This plate is the base of a travelling welding head; 30 are built a year. The datum lies midway between the bed rails on the plate's underside, with y along the travel. Below are four guide blocks at x = ±330, y = -165 and 475, and four rail clamps at x = ±330, y = -10 and 100, each with M6 threads on a 35 mm square. Above stand two bars, 40 mm wide, at x = -208 and 318, from y = -215 to 630. A drive sits on top at x = 413 to 561, y = -210 to -30; its 60 mm pinion passes down at x = 477, y = -110 and must lift out. Two tie bars for a work support meet the underside at x = -165 and 255, beyond y = 550. Hoses go down to the clamps from an oil valve on top, which two M6 screws hold at x = 210, y = 12 and 108. A square tube that carries the drag chain lies on top at y = -250, on M8 screws at x = 410 and 530. Two limit switches pass down through M12 x 1 threads at x = 377, y = -190 and 280, and the drive's cables through a bushed 30 mm hole at x = 520, y = 70. Sheet covers take M5 screws: four on top at y = 520, x = -340, -300, 365 and 382, and two in the edge at x = 570, y = -170 and 250. At the ends of the travel, rubber buffers meet the plate's edges y = -280 and 530 at x = 423. The head takes 5.9 kN along y, 622 mm above the datum.

The thrust tips the carriage and loads each guide block with about 3 kN, so the plate must be flat and stiff over the rails. It is 20 mm ground S235, laser-cut; ground stock needs no milling over its whole face.

The outline follows the load: a main field over the blocks, a tongue to y = 630 under the bars, and a shelf on one side for the drive. A 280 x 650 mm window between the bars removes about 28 kg where little load passes, and lets the hoses down.

Block and clamp screws are M6 with sunk heads, so nothing stands in the way above. Six M12 threads hold the bars. A 72 mm hole clears the pinion by 6 mm all round, and three M10 threads hold the drive, which lifts straight out. The tie bars hang on sunk M8 screws at the end of the tongue.

The model, in CadQuery:

```python
"""Carriage plate."""

import cadquery as cq

PITCH = {3: 0.5, 4: 0.7, 5: 0.8, 6: 1, 8: 1.25, 10: 1.5, 12: 1.75, 16: 2}  # ISO metric coarse
TAP_DRILL = {3: 2.5, 4: 3.3, 5: 4.2, 6: 5, 8: 6.8, 10: 8.5, 12: 10.2, 16: 14}
CLEARANCE = {3: 3.4, 4: 4.5, 5: 5.5, 6: 6.6, 8: 9, 10: 11, 12: 13.5, 16: 17.5}  # ISO 273 medium
COUNTERBORE = {5: 10, 6: 11, 8: 15, 10: 18, 12: 20}  # DIN 974, each 1 deeper than the thread's size
PLATE = 20


def grid(xs, ys):
    return [(x, y) for x in xs for y in ys]


def both(size, about=0):
    return about - size, about + size


AXIS_X = 55
RAIL_X = 330
BLOCK_HOLES = 35
COVER_LAP = 20
RACK_MODULE = 3
RACK_SIDE = 30
RACK_BACK = 423
TRAVEL_TEETH = 18
PINION_X, PINION_Y = RACK_BACK + RACK_SIDE - RACK_MODULE + RACK_MODULE * TRAVEL_TEETH / 2, -110
DOG_X = 377
LIMIT_Y = (-190, 280)
CARRIAGE_X, CARRIAGE_Y, CARRIAGE_BLOCK_Y = (-362, 445), (-220, 530), (-165, 475)
RAIL_CLAMP_Y = (-10, 100)
SHELF_X, SHELF_Y = (375, 570), (-280, 305)
PINION_WAY = 72
MOTOR_PLATE_SCREWS = [(-50, -86), (70, -86), (70, 66)]
CARRIAGE_WINDOW, MOTOR_CABLE_HOLE = ((-150, 130), (-130, 520)), (520, 70)
RISER_BAR, RISER_GAUGE, RISER_Y = (40, 120), 526, (-215, 630)
RISER_BOLT_Y = (-90, 210, 570)
OIL_VALVE_AT, VALVE_SCREWS = (210, 60), grid([0], both(48))
ARM_TUBE_Y = -250
ARM_TUBE_BOLT_X = (410, 530)
DRIVE_COVER_SCREWS = grid((-170, 250), [PLATE / 2])  # y, z
TIES = {"left": (-358, -70, -232, (-340, -300)), "right": (400, 180, 342, (365, 382))}  # sheet covers over the rails, not the tie bars; all in x: outer edge, inner edge, step, screws
TIE_BAR_X = (-165, 255)
TIE_BAR_SCREW_Y = (565, 605)
CABLE_HOLE = 30


def drilled(plate, points, d, depth=None, face=">Z"):
    """Holes in the face, right through if no depth is given."""
    return plate.faces(face).workplane(origin=(0, 0, 0)).pushPoints(points).hole(d, depth)


def sunk(plate, points, m):
    return (
        plate.faces(">Z").workplane(origin=(0, 0, 0))
        .pushPoints(points)
        .cboreHole(CLEARANCE[m], COUNTERBORE[m], m + 1)
    )


def tapped_blind(plate, points, m, depth, face=">Z"):
    plate = drilled(plate, points, m, depth, face)
    return drilled(plate, points, TAP_DRILL[m], depth + round(3 * PITCH[m]), face)


def moved(points, x=0, y=0):
    return [(p[0] + x, p[1] + y) for p in points]


def window(x, y, radius):
    return (
        cq.Workplane("XY")
        .box(x[1] - x[0], y[1] - y[0], PLATE, centered=False)
        .edges("|Z").fillet(radius)
        .translate((x[0], y[0], 0))
    )


def block_screws(xs, ys):
    return [p for x in xs for y in ys for p in grid(both(BLOCK_HOLES / 2, x), both(BLOCK_HOLES / 2, y))]


RISER_X = both(RISER_GAUGE / 2, AXIS_X)
TIE_Y = CARRIAGE_Y[1] - COVER_LAP / 2


def make_carriage_plate():
    (x0, x1), (y0, y1), left, right = CARRIAGE_X, CARRIAGE_Y, RISER_X[0] - RISER_BAR[0] / 2, RISER_X[1] + RISER_BAR[0] / 2
    plate = (
        cq.Workplane("XY")
        .polyline([(x0, y0), (SHELF_X[0], y0), (SHELF_X[0], SHELF_Y[0]), (SHELF_X[1], SHELF_Y[0]), (SHELF_X[1], SHELF_Y[1]), (x1, SHELF_Y[1]),
                   (x1, y1), (right, y1), (right, RISER_Y[1]), (left, RISER_Y[1]), (left, y1), (x0, y1)])
        .close()
        .extrude(PLATE)
        .edges("|Z").fillet(3)
        .cut(window(*CARRIAGE_WINDOW, 30))
    )
    plate = sunk(plate, block_screws(both(RAIL_X), CARRIAGE_BLOCK_Y + RAIL_CLAMP_Y), 6)
    plate = drilled(plate, grid(RISER_X, RISER_BOLT_Y) + grid([DOG_X], LIMIT_Y), 12)
    plate = drilled(plate, [MOTOR_CABLE_HOLE], CABLE_HOLE)
    plate = drilled(plate, [(PINION_X, PINION_Y)], PINION_WAY)
    plate = drilled(plate, moved(MOTOR_PLATE_SCREWS, PINION_X, PINION_Y), 10)
    plate = drilled(plate, grid(ARM_TUBE_BOLT_X, [ARM_TUBE_Y]), 8)
    plate = drilled(plate, moved(VALVE_SCREWS, *OIL_VALVE_AT), 6)
    plate = sunk(plate, grid(TIE_BAR_X, TIE_BAR_SCREW_Y), 8)
    plate = tapped_blind(plate, grid(TIES["left"][3] + TIES["right"][3], [TIE_Y]), 5, 11)
    return tapped_blind(plate, DRIVE_COVER_SCREWS, 5, 11, ">X")


result = make_carriage_plate()
```
